Under the taps of a water dispenser, a removable tray has to catch at least 0.4 L of spills and carry a grille with a 20 N jug on it. It slides into an alcove; from a datum at the front edge of the alcove's floor, at mid-width, the floor rises 0.6° to the rear, the width falls from 244 mm to 242 mm at the back wall 93 mm in, and that wall has a slot 23 mm wide and 4.2 mm high centred 33.1 mm up, with a fixed ABS ledge behind it, 20 mm wide, about 1.8 mm thick and 19.2 mm long, whose underside is 35.4 mm up at its tip, 114.7 mm in. The grille is 3 mm thick, 238 mm wide and 87 mm deep at its sides, with its front edge bowed 9 mm forward; the tray may stand 15 mm proud of the alcove, must not slide out by itself, and is needed 60,000 times a year.

A single ABS moulding can be both basin and latch, because ABS is stiff enough for the jug and springy enough for a catch.

The tray is 242 mm wide, 91 mm deep and 34 mm high with 3 mm walls, and holds about 0.56 L below the grille. The grille sits flush on a ledge 3 mm down, and a rib in the middle supports its span. The rim follows the grille's bow, which also gives fingers a hold.

A tongue 20 mm wide and 2 mm thick runs back through the slot. Its barb stands about 0.9 mm above the ledge's underside and snaps up behind the tip. Tongue and ledge both bend: the tongue's stiffness is 3 × 2,200 × 13.3 / 25³ = 5.6 N/mm, and the ledge's is 3 × 2,200 × 9.7 / 19.2³ = 9 N/mm. Together they give 5.6 × 9 / (5.6 + 9) = 3.5 N/mm, so clearing 0.9 mm takes about 3 N. With the barb's 45° face and friction, that means a pull of about 6 N. The ledge also keeps the rear of the tray from lifting.

CAD program (CadQuery, mm):

```python
"""Drip tray, drawn level; in place it rises 0.6° to the rear with the alcove's floor."""

from math import radians, tan
import cadquery as cq

WALL = 2.5
DRAFT = 0.6
ALCOVE_R = 10
TRAY_W, TRAY_D, TRAY_H, TRAY_BAND, TRAY_BOW = 242, 91, 34, 13, 9
CATCH_W = 20
CATCH_L = 29
CATCH_ARM = 24
CATCH_BARB = 1.1
SLOPE = tan(radians(DRAFT))


def from_top(y=0):
    """A workplane at the top of the tray that faces down."""
    return cq.Workplane(cq.Plane(origin=(0, y, TRAY_H), xDir=(-1, 0, 0), normal=(0, 0, -1)))


def tray_form(inset):
    """The drip tray or its hollow, with the middle of its lower front edge at the origin."""
    outline = (
        cq.Sketch()
        .rect(TRAY_W - 2 * inset, TRAY_D + 30 - 2 * inset)
        .vertices()
        .fillet(14 - inset)
    )
    block = (
        from_top(TRAY_D / 2 - 15)
        .placeSketch(outline)
        .extrude(TRAY_H - inset, taper=DRAFT)
        .faces("<Z")
        .edges()
        .fillet(ALCOVE_R - inset)
    )
    behind_front = (
        cq.Workplane(cq.Plane(origin=(0, inset, TRAY_H), xDir=(1, 0, 0), normal=(0, 1, SLOPE)))
        .rect(2 * TRAY_W, 2 * TRAY_W)
        .extrude(TRAY_W)
    )
    return block.intersect(behind_front)


def rim_block(inset, depth):
    """The bowed outline of the tray's rim, drafted downward."""
    x, sag = TRAY_W / 2 - inset, inset - 0.5
    back, r = TRAY_D - inset, 14 - inset
    return (
        from_top()
        .moveTo(x, sag)
        .lineTo(x, back - r)
        .tangentArcPoint((-r, r))
        .lineTo(-x + r, back)
        .tangentArcPoint((-r, -r))
        .lineTo(-x, sag)
        .threePointArc((0, sag - TRAY_BOW), (x, sag))
        .close()
        .extrude(depth, taper=DRAFT)
    )


tray = (
    tray_form(0)
    .union(rim_block(0, TRAY_BAND))
    .cut(tray_form(3))
    .cut(rim_block(3, TRAY_BAND - WALL))
    .cut(rim_block(1.6, 3))  # ledge for the grille
)

# rib under the grille
rib = (
    cq.Workplane("XY", origin=(0, TRAY_D / 2, 2))
    .rect(2.2, 60)
    .extrude(TRAY_H - 5, taper=DRAFT)
)

# the catch holds the tray down, and in against a pull of about 6 N
catch = (
    cq.Workplane("YZ", origin=(0, TRAY_D, TRAY_H))
    .polyline([
        (-1, 0),
        (-1, -2),
        (CATCH_L, -2),
        (CATCH_L, 0),
        (CATCH_ARM + 2, CATCH_BARB),
        (CATCH_ARM + CATCH_BARB, CATCH_BARB),
        (CATCH_ARM, 0),
    ])
    .close()
    .extrude(CATCH_W / 2, both=True)
)

result = tray.union(rib).union(catch)
```
